Between the wheels of a tracked robot, a polyethylene plate 10 mm thick supports the belt, and this piece holds it with its inner face 34 mm from the hull's outer wall. The plate has a 14.2 mm hole here; an M8 screw from a thread in the wall passes through this piece, the plate, a 24 mm washer and a further post beyond, and clamps the stack with about 15 kN. If the 69 kg robot rests on one track, the stack bends with 12 N m at the wall, in dirt and wet, and the yearly need is eight.

Polyethylene creeps, so the clamp force must not go through it. The post therefore reaches right through the plate: a 14 mm spigot, 10 mm long, ends level with the plate's far face, and the washer tightens on metal. A collar, 24 mm across and 2 mm thick, backs the plate on the hull side.

The spigot's end face is the smallest section. Inside its 0.3 mm chamfers it has 76 mm², so 15 kN gives 197 MPa. That is too near the yield of 6061 for comfort, and easy for 7075-T6.

The body is 17 mm across with an 8.5 mm bore. At the wall, 12 N m bends it with about 31 MPa, while the clamp presses it with about 103 MPa, so the joint stays closed. All of it is turned in one chucking and parted off at 44 mm, except the bore's chamfer at the parted end, which a hand countersink cuts afterwards.

The part in build123d (millimetres):

```python
"""Inner guide post."""

from functools import cache
from build123d import *

LARGE_WASHER = {6: (6.4, 18, 1.6), 8: (8.4, 24, 2)}  # ISO 7093: bore, outside, thickness
LEAD_IN = 0.5  # chamfer on turned edges unless another is given; this post's are 0.3
GUIDE_T = 10
GUIDE_IN = 34
POST_D = 17
POST_SPIGOT = 14
POST_BORE = 8.5


def revolved(*section):
    """Adds the body of revolution of a half section (radius, z)."""
    with BuildSketch(Plane.XZ) as half:
        Polygon(*section, align=None)
    revolve(half.sketch, axis=Axis.Z)


def turned(start, outside, inside=None, lead_in=LEAD_IN):
    """Adds a stepped body from z = start; a step is (diameter, the z where it ends). Outer corners get their lead-in."""
    def stairs(steps):
        return [Vector(d / 2, z) for (d, end), begin in zip(steps, [start] + [z for _, z in steps]) for z in (begin, end)]

    corners, section = stairs(outside) + stairs(inside or [(0, outside[-1][1])])[::-1], []
    for before, here, after in zip(corners[-1:] + corners, corners, corners[1:] + corners[:1]):
        into, out = here - before, after - here
        if here.X and into.cross(out).Z > 0:
            size = min(lead_in, into.length / 3, out.length / 3)
            section += [here - into.normalized() * size, here + out.normalized() * size]
        else:
            section.append(here)
    revolved(*[(p.X, p.Y) for p in section])


def guide_post(length):
    """The guide lies between its collar and a large washer; the spigot reaches through, so that the screw tightens on metal."""
    _, collar, thick = LARGE_WASHER[8]
    with BuildPart() as post:
        turned(0, [(POST_D, length - thick), (collar, length), (POST_SPIGOT, length + GUIDE_T)], [(POST_BORE, length + GUIDE_T)], 0.3)
    return post.part


@cache
def make_inner_guide_post():
    return guide_post(GUIDE_IN)


result = make_inner_guide_post()
```
